This part carries and seals a chromed 15.95 mm rod where it leaves a 40 mm air cylinder. Datum: the shoulder at the bore's end; "out" is away from the piston.

- Body: a 30 mm seat runs 4.8 out from the shoulder, followed by an M28 x 1 thread.
- Out: at most 9.8, since a moving driver comes near. In: the face at 4.5 stops the piston's buffer, 24 x 17.
- Air enters through a 5 mm hole in the bore's wall, 3 in from the shoulder, and must get past.
- Seals: rod seal with wiper lip 16 x 22 x 3.5; O-ring 27 x 1.5 to the body.
- Loads: 8 bar and the piston's blow, both outward.
- Dust outside; grease once.
- It must come out through the bore, with its seals, by hand tool.
- 800 a year.

A chromed rod runs well in bronze, so guide and gland are one bronze turning, with thread, pilot, bore and grooves cut in one chucking.

A 35 mm flange rests on the shoulder. Air pushes outward with 0.8 x 506 = 405 N, and so does the piston, so the flange takes both and the thread only keeps it seated. The flange also leaves a ring 2.5 wide in the bore for the air.

The rod seal sits near the outer end with its wiper lip outermost. About 8 mm of bearing lie behind it, where grease stays clean. The O-ring's groove is in the 30 mm pilot, and a neck, 26.6 across, gives the thread its run-out.

Two 3 mm holes, 29 apart, take a pin key from inside the bore. They lie outside the buffer's 24 mm, so it strikes a whole face.

The part in CadQuery (millimetres):

```python
"""Rod guide. Its outer face is at z = 0 and z runs toward the piston, so the shoulder is at z = 9.7.

Names that end in _X are places along the cylinder, where the shoulder is at -3.
"""

import cadquery as cq

LENGTH = 180
SMALL_CHAMFER = 0.3
LEAD_IN = 0.5
STROKE = 60
JAW_L = 103
NOSE_X = 29
TAIL_X = NOSE_X - JAW_L
OVERTRAVEL = 1.3  # room for the driver, which overruns its stroke a little as the piston's far stop gives
DRIVER_SLOT_END_X = TAIL_X + STROKE + OVERTRAVEL
ROD_D = 16
BORE_END_X = -3
COVER_EDGE = 0.2
CORD_GROOVE_W = 2.1
CORD_GROOVE_DEPTH = 1.2
CORD_LAND = 1.2
ROD_GUIDE_D = 30
ROD_GUIDE_PLAY = 0.02
GUIDE_FLANGE_D, GUIDE_FLANGE_T, GUIDE_PILOT_L = 35, 4.5, 4.3
GUIDE_NECK_D, GUIDE_NECK_W = 26.6, 1.5  # run-out of the thread
KEY_HOLE_D, KEY_HOLE_PITCH, KEY_HOLE_DEPTH = 3, 29, 2.5
WIPER_HOLE_D, ROD_SEAL_Z = 19.5, 2  # the wiper is outermost, and 8 of greased bearing lie behind the seal
ROD_SEAL_D = 22
ROD_SEAL_GROOVE_W = 4
ROD_GUIDE_X, GUIDE_FACE_X = DRIVER_SLOT_END_X, BORE_END_X + GUIDE_FLANGE_T
ROD_GUIDE_L, GUIDE_FLANGE_Z = GUIDE_FACE_X - ROD_GUIDE_X, BORE_END_X - ROD_GUIDE_X
GUIDE_PILOT_Z, GUIDE_GROOVE_Z = GUIDE_FLANGE_Z - GUIDE_PILOT_L, GUIDE_FLANGE_Z - CORD_LAND - CORD_GROOVE_W
GUIDE_THREAD_D = 28


def turned(points):
    """A round piece from (diameter, z) corners."""
    return cq.Workplane("XZ").polyline([(d / 2, z) for d, z in points]).close().revolve(360, (0, 0, 0), (0, 1, 0))


def groove(floor_d, z, width):
    """The ring that cuts an outside groove."""
    return turned([(floor_d, z), (LENGTH, z), (LENGTH, z + width), (floor_d, z + width)])


GUIDE_PILOT_D = ROD_GUIDE_D - ROD_GUIDE_PLAY
ROD_GUIDE_PROFILE = [(GUIDE_THREAD_D - 2 * LEAD_IN, 0), (GUIDE_THREAD_D, LEAD_IN), (GUIDE_THREAD_D, GUIDE_PILOT_Z), (GUIDE_PILOT_D - 2 * COVER_EDGE, GUIDE_PILOT_Z),
                     (GUIDE_PILOT_D, GUIDE_PILOT_Z + COVER_EDGE), (GUIDE_PILOT_D, GUIDE_FLANGE_Z), (GUIDE_FLANGE_D - 2 * SMALL_CHAMFER, GUIDE_FLANGE_Z),
                     (GUIDE_FLANGE_D, GUIDE_FLANGE_Z + SMALL_CHAMFER), (GUIDE_FLANGE_D, ROD_GUIDE_L - SMALL_CHAMFER), (GUIDE_FLANGE_D - 2 * SMALL_CHAMFER, ROD_GUIDE_L)]

guide = (
    turned([(0, 0), *ROD_GUIDE_PROFILE, (0, ROD_GUIDE_L)])
    .cut(groove(GUIDE_NECK_D, GUIDE_PILOT_Z - GUIDE_NECK_W, GUIDE_NECK_W))
    .cut(groove(ROD_GUIDE_D - 2 * CORD_GROOVE_DEPTH, GUIDE_GROOVE_Z, CORD_GROOVE_W))
)

# rod bore and key holes
guide = (
    guide.faces(">Z").workplane(origin=(0, 0, 0))
    .cskHole(ROD_D, ROD_D + 2 * SMALL_CHAMFER, 90)
    .faces(">Z").workplane(origin=(0, 0, 0))
    .pushPoints([(KEY_HOLE_PITCH / 2, 0), (-KEY_HOLE_PITCH / 2, 0)])
    .cskHole(KEY_HOLE_D, KEY_HOLE_D + 2 * SMALL_CHAMFER, 90, depth=KEY_HOLE_DEPTH)
)

# wiper hole and seal groove
guide = (
    guide.cut(cq.Workplane("XY").circle(WIPER_HOLE_D / 2).extrude(ROD_SEAL_Z))
    .faces("<Z").edges(cq.selectors.RadiusNthSelector(0)).chamfer(LEAD_IN)
    .cut(cq.Workplane("XY", origin=(0, 0, ROD_SEAL_Z)).circle(ROD_SEAL_D / 2).extrude(ROD_SEAL_GROOVE_W))
)

result = guide
```
